Wanted: the return spring that opens a pet robot's eyelids after each blink and keeps their pushrod in contact.

Datum: the lids' axis; mm.
- It surrounds a 2 mm shaft, between two cheeks of the lids that stand 5 apart.
- Fixed end: it presses up against an edge 1.6 above the axis, on a plate 7.6 to 9.6 behind it.
- Moving end: it pushes on a 2 mm round bar that joins the cheeks, 5 from the axis and, with the lids open, 10° behind straight down.
- The lids turn 70° from open to shut, against the spring.
- Torque: at least 1 N mm open, so that the lids don't flutter; at most 3 N mm shut, to spare the motor.
- Thousands of blinks on each battery charge.
- 20,000 a year.

The torque may only triple over 70°, so the spring has to be soft and well wound up beforehand. I use 0.3 mm spring steel wire in a little over 12 coils, 2.9 mm in mean diameter once fitted. Its rate is E d⁴ / (64 D n) = 206,000 × 0.0081 / (64 × 2.9 × 12.4) = 0.73 N mm per radian. Fitted with 120° of wind-up it gives 1.5 N mm open, and 2.4 N mm with the lids shut, inside both limits.

The program draws the spring free, as it is coiled. Coiled to its fitted shape it would have no wind-up and give no torque with the lids open, so it has 120° less turn: 12.03 turns instead of 12.36, at 2.98 mm mean diameter instead of 2.9.

At 2.4 N mm the wire bends at 32 × 2.4 / (π × 0.3³) = 900 MPa, which hard-drawn wire of this size bears with a wide margin.

Once fitted, the coils are 2.6 mm inside, so they don't grip the shaft as they tighten. At a pitch of 0.33 mm they take up 4.4 mm of the 5 mm gap.

Both legs are straight, with no hooks to form. The 9.5 mm leg runs back under the plate's edge, and the 6 mm leg reaches past the bar. Coiling and bending are one operation on a wire machine.

CAD program (build123d, mm):

```python
"""Lid spring, free, as it is coiled; fitted with the lids open it has 120° more turn. z runs along the lids' axis, x points up and y forward."""

import math
from functools import cache
from build123d import *

LID_OPEN = 35
CRANK_R = 5
CRANK_ANGLE = 45
CRANK_BAR_D = 2
SPRING_R = 1.45
SPRING_WIRE = 0.3
SPRING_PITCH = 0.33
SPRING_COILS = 12
SPRING_LEGS = (9.5, 6)
SPRING_FREE = 120  # degrees of wind-up with the lids open, where radius, pitch and sweep are as given here
SPRING_SWEEP = 360 * SPRING_COILS + 90 + CRANK_ANGLE - LID_OPEN + math.degrees(math.asin((SPRING_R + (SPRING_WIRE + CRANK_BAR_D) / 2) / CRANK_R))


@cache
def spring_path():
    """A torsion spring about z, with a straight leg at each end. Free, the same wire lies in fewer and wider turns."""
    free = SPRING_SWEEP - SPRING_FREE
    coil = Edge.make_helix(SPRING_PITCH * SPRING_SWEEP / free, SPRING_PITCH * SPRING_SWEEP / 360, SPRING_R * SPRING_SWEEP / free)
    way = lambda t: Vector((coil % t).X, (coil % t).Y).normalized()
    return Wire([Edge.make_line(coil @ 0 - way(0) * SPRING_LEGS[0], coil @ 0), coil, Edge.make_line(coil @ 1, coil @ 1 + way(1) * SPRING_LEGS[1])])


with BuildPart() as spring:
    with BuildSketch(Plane(spring_path() @ 0, z_dir=spring_path() % 0)):
        Circle(SPRING_WIRE / 2)
    sweep(path=spring_path())

result = spring.part
```
